This base joins a four-level shelf rack to the vehicle beneath it. Datum: rack middle, on the vehicle's four mounting bosses; x forward, y left, z up.

- Vehicle: M10 studs on 420 by 366. A connector, 24 by 14, comes up at x -20, y -115; its mating half needs M4 threads 48 apart along x.
- Rack ends: upright faces at x ±308 with M6 threads at y ±196, ±194, ±192 and ±190, z 61, 85, 109 and 133. Cross panels at x ±341 have M6 clearance holes at y ±150, z 75.
- Two girders stand on the base over the studs, y ±168 to ±213, and share the upright screws.
- The lowest shelf is at z 152. A rubber strip caps each long upper edge.
- A blanking plug needs a 12 mm hole in the right long side, at x -250, z 76.
- A control panel slopes down at 30° from x 264 and must be seen from in front.

Rack and load weigh 65 kg; a stop pushes them forward with 104 N, about 600 up. 300 a year.

The stop gives 104 N × 0.6 m = 62 Nm, or 148 N on each pair of studs 420 mm apart. The weight puts 319 N on each pair, so a stop doesn't pull the base upward. It can be light: 2 mm 5052 aluminium, bent from one blank and powder coated.

The flat floor is 492 mm long, enough for the studs in 11 mm holes. Beyond it both ends rise at 30°, which opens the view to the control panel, and then turn upright against the cross panels, with pressed-in M6 nuts.

The long sides are 143 mm high and stay below the lowest shelf. Their ends fold inward as tabs that lie between girders and uprights, so one row of four M6 screws clamps all three. A window of 360 by 240 mm lightens the floor; it is shifted 30 mm to the left, which leaves sheet around the connector's opening.

The part in build123d (millimetres):

```python
"""Rack base.

The solid stands on the bosses, at z = 0. The heights in the constants and in frame_half count from the ground, BASE_Z below that.
"""

from math import cos, radians, sin, tan
from build123d import *

CASTOR_Y = 183
CLEAR = {3: 3.4, 4: 4.5, 5: 5.5, 6: 6.6, 8: 9}
CLINCH = {3: 4.2, 4: 5.4, 6: 8.7}
COUPLING_AT = (-20, -115)  # middle of the connector's opening
RACK_BOLTS = (420, 2 * CASTOR_Y)
BASE_Z = 255
STUD_HOLE = 11
COUPLING = (24, 14)
COUPLING_SCREWS = 48
RACK_L, RACK_TOP = 686, 1400
FRAME_FOOT, FRAME_FOOT_W, FRAME_TOP_W, FRAME_FLANGE, FRAME_T = 305, 420, 244, 35, 2
FRAME_RETURN = 26  # the uprights are channels; trays and base are screwed to their returns
TRAY_L = RACK_L - 2 * FRAME_FLANGE
TRAY_W = 470
BASE_T, BASE_FLAT, BASE_CHAMFER, BASE_TOP, BASE_END_W, BASE_END_TOP = 2, 492, 30, 398, 350, 345
BASE_SCREWS = [(y, 330) for y in (-150, 150)]
TAB_FOOT, TAB_SCREW_Z = 296, [316 + 24 * k for k in range(4)]  # the skirts' tabs, screwed to the uprights
BASE_WINDOW, BASE_WINDOW_Y = (360, 240), 30
BASE_PLUG, BASE_PLUG_D = (-250, 331), 12
SIDES = (1, -1)  # left and right, or front and rear
X = Vector(1, 0, 0)


def frame_half(z):
    """Half the width of an end frame at that height."""
    return (FRAME_FOOT_W + (FRAME_TOP_W - FRAME_FOOT_W) * (z - FRAME_FOOT) / (RACK_TOP - FRAME_FOOT)) / 2


def return_screws(*heights):
    """The screws in the middle of the uprights' returns at those heights, as y and z."""
    return [(s * round(frame_half(z) - FRAME_RETURN / 2), z) for z in heights for s in SIDES]


def corners(size):
    return [(a * size[0] / 2, b * size[1] / 2) for a in SIDES for b in SIDES]


def mirrored(half):
    """An outline from its right half."""
    return [*half, *[(-x, y) for x, y in reversed(half)]]


def bend(plane, start, end, t, angle=90):
    """Bends the sheet on that plane along its edge from start to end, at an inside radius of one thickness.

    The flange lies to the left of the edge and a positive angle folds it up. Its plane is returned:
    the origin in the middle of the bend's end, y leading away from the bend.
    """
    a, b = plane.from_local_coords(start), plane.from_local_coords(end)
    along, up = (b - a).normalized(), plane.z_dir
    reach = 2 * t if angle > 0 else -t
    centre = (a + b) / 2 + up * reach
    revolve(Face(Wire.make_polygon([a, b, b + up * t, a + up * t])), Axis(centre, along if angle > 0 else -along), abs(angle))
    turned = up * cos(radians(angle)) - up.cross(along) * sin(radians(angle))
    return Plane(centre - turned * reach, x_dir=along, z_dir=turned)


def lip(plane, length, height, r=2):
    """The sketch of a plain flange with rounded corners."""
    with BuildSketch(plane) as sketch:
        Rectangle(length, height, align=(Align.CENTER, Align.MIN))
        if r:
            fillet(sketch.vertices().group_by(Axis.Y)[-1], r)
    return sketch.sketch


t, edge, flat = BASE_T, TRAY_W / 2 - 2 * BASE_T, BASE_FLAT / 2
under, corner, slant = BASE_Z + 2 * t, TRAY_L / 2 - 2 * t, radians(BASE_CHAMFER)
tab_l = edge - round(frame_half(BASE_TOP) - FRAME_RETURN)
with BuildPart() as base:
    with BuildSketch() as sole:
        Rectangle(BASE_FLAT, 2 * edge)
        chamfer(sole.vertices(), 2)
        with Locations((0, BASE_WINDOW_Y)):
            RectangleRounded(*BASE_WINDOW, 30, mode=Mode.SUBTRACT)
        with Locations(*corners(RACK_BOLTS)):
            Circle(STUD_HOLE / 2, mode=Mode.SUBTRACT)
        with Locations(COUPLING_AT):
            RectangleRounded(COUPLING[0] + 4, COUPLING[1] + 4, 2, mode=Mode.SUBTRACT)
            with GridLocations(COUPLING_SCREWS, 0, 2, 1):
                Circle(CLINCH[4] / 2, mode=Mode.SUBTRACT)
    extrude(amount=t)
    for s in SIDES:
        skirt = bend(Plane.XY, (s * (2 - flat), s * edge), (s * (flat - 2), s * edge), t)
        with BuildSketch(skirt):
            Polygon(*mirrored([(flat - 2, 0), (corner, (corner - flat - 4) * tan(slant)), (corner, BASE_TOP - under)]), align=None)
            if s < 0:
                with Locations((-BASE_PLUG[0], BASE_PLUG[1] - under)):
                    Circle(BASE_PLUG_D / 2, mode=Mode.SUBTRACT)
        extrude(amount=t)
        for k in SIDES:
            tab = bend(skirt, *[(k * corner, BASE_TOP - under), (k * corner, TAB_FOOT - under)][::k], t)
            extrude(lip(tab, BASE_TOP - TAB_FOOT, tab_l, 4), t)
        ramp = bend(Plane.XY, (s * flat, s * (edge - 2)), (s * flat, s * (2 - edge)), t, BASE_CHAMFER)
        ramp_l = (RACK_L / 2 - FRAME_T - flat - 2 * t) / cos(slant)
        wide_l = (TRAY_L / 2 - flat - 2 * t * sin(slant)) / cos(slant)
        with BuildSketch(ramp):
            Polygon(*mirrored([(edge - 2, 0), (edge - 2, wide_l), (BASE_END_W / 2, wide_l), (BASE_END_W / 2, ramp_l)]), align=None)
        extrude(amount=t)
        end = bend(ramp, (-BASE_END_W / 2, ramp_l), (BASE_END_W / 2, ramp_l), t, 90 - BASE_CHAMFER)
        foot = BASE_Z + end.origin.Z
        extrude(lip(end, BASE_END_W, BASE_END_TOP - foot, 4), t)
        with Locations(*[end * Pos(y, z - foot) for y, z in BASE_SCREWS]):
            Hole(CLINCH[6] / 2, 2 * t)
    with Locations(*[Plane((k * TRAY_L / 2, y, z - BASE_Z), z_dir=k * X) for k in SIDES for y, z in return_screws(*TAB_SCREW_Z)]):
        Hole(CLEAR[6] / 2, 2 * t)

result = base.part
```
